Top plate wanted for the robot's first arm link, a welded box that falls by 8 degrees from the column toward the elbow. Distances run down the slope, along the plate's top face, from the upright root plate.

The link's side plates are 164 mm apart inside. At the far end the plate meets an upright drum, 265 mm in diameter, with its axis at 922 mm. A cable gland M32 screws in at 569 mm. At 675 mm a hand cover is fixed by four M4 screws, 134 mm apart along the link and 84 mm across. Under it stands a stop pin with a 60 mm head, axis at 698 mm, which must come out upward.

The plate is pulled lengthwise: 20 kN at the root, 18 kN near the cover. 60 a year.

This plate is the link's tension flange, with two openings. It is flat, so I laser-cut it from 8 mm S235, 164 mm wide, and weld it between the sides, the root plate and the drum.

The hand hole is 70 × 120 mm, long side along the link. It clears the 60 mm pin head and leaves 94 mm of width: 18,000 / (94 × 8) = 24 MPa. At the root it is 15 MPa. The M4 and M32 threads are cut straight into the plate.

The far end is scooped to fit the drum. A sloping plate meets an upright cylinder in an ellipse; on the top face a plain arc of 133.8 mm radius comes within 0.6 mm of it, and the weld fills the gap. The root end starts 1.1 mm down the slope, so that the tilted plate's lower edge just meets the root plate.

The part in build123d (millimetres):

```python
"""Link roof."""

import math
from build123d import *

COLUMN_FRONT = -170
HAND_HOLE = (120, 70)
HOLE_R = 10
COVER_SCREW_OUT = 7
BLOCK_H = 45
PAD_T = 12
RAIL_SEAT = COLUMN_FRONT - PAD_T
CARRIAGE_T = 20
CARRIAGE_BACK = RAIL_SEAT - BLOCK_H
ROOT_FACE = CARRIAGE_BACK - 2 * CARRIAGE_T
LINK_L = 1180
LINK_W = 180
LINK_T = 8
LINK_SLOPE = 8
LINK_GLAND_Y = -830
LINK_HAND_Y = -935
GLAND_HOLE = 32
ELBOW_D = 265
HIGH = (Align.CENTER, Align.CENTER, Align.MAX)
CORNERS = [(-1, -1), (1, -1), (1, 1), (-1, 1)]


def grid(dx, dy, x=0, y=0):
    return [(x + s * dx / 2, y + t * dy / 2) for s, t in CORNERS]


def cover_screws(opening, x=0, y=0):
    return grid(*[size + 2 * COVER_SCREW_OUT for size in opening], x, y)


def holes(places, d, top, depth, face=Location()):
    """Cuts holes into the part in hand, from the height top downward; face turns them to another side."""
    with Locations(*[face * Pos(x, y, top) for x, y in places]):
        Cylinder(d / 2, depth, align=HIGH, mode=Mode.SUBTRACT)


def window(outline, at, top, depth, face=Location()):
    """Cuts a rounded opening (width, height, radius) as holes() does."""
    with BuildSketch(Plane(face * Pos(*at, top))) as sketch:
        RectangleRounded(*outline)
    extrude(sketch.sketch, -depth, mode=Mode.SUBTRACT)


LINK_REACH, LINK_FALL = LINK_L + ROOT_FACE, math.tan(math.radians(LINK_SLOPE))
LINK_INSIDE = LINK_W - 2 * LINK_T
LINK_GLAND, LINK_HAND = ((0, (y - ROOT_FACE) / math.cos(math.radians(LINK_SLOPE))) for y in (LINK_GLAND_Y, LINK_HAND_Y))
ROOF_SCREWS = cover_screws(HAND_HOLE[::-1], *LINK_HAND)

cos = math.cos(math.radians(LINK_SLOPE))
with BuildPart() as roof:
    with BuildSketch():
        with Locations((0, -LINK_T * LINK_FALL)):
            Rectangle(LINK_INSIDE, LINK_REACH - ELBOW_D / 4, align=(Align.CENTER, Align.MAX))
        with Locations((0, -LINK_REACH / cos)):
            Circle(ELBOW_D / 2 / cos, mode=Mode.SUBTRACT)
    extrude(amount=LINK_T)
    holes([LINK_GLAND], GLAND_HOLE, LINK_T, LINK_T)
    window((*HAND_HOLE[::-1], HOLE_R), LINK_HAND, LINK_T, LINK_T)
    holes(ROOF_SCREWS, 4, LINK_T, LINK_T)

result = roof.part
```
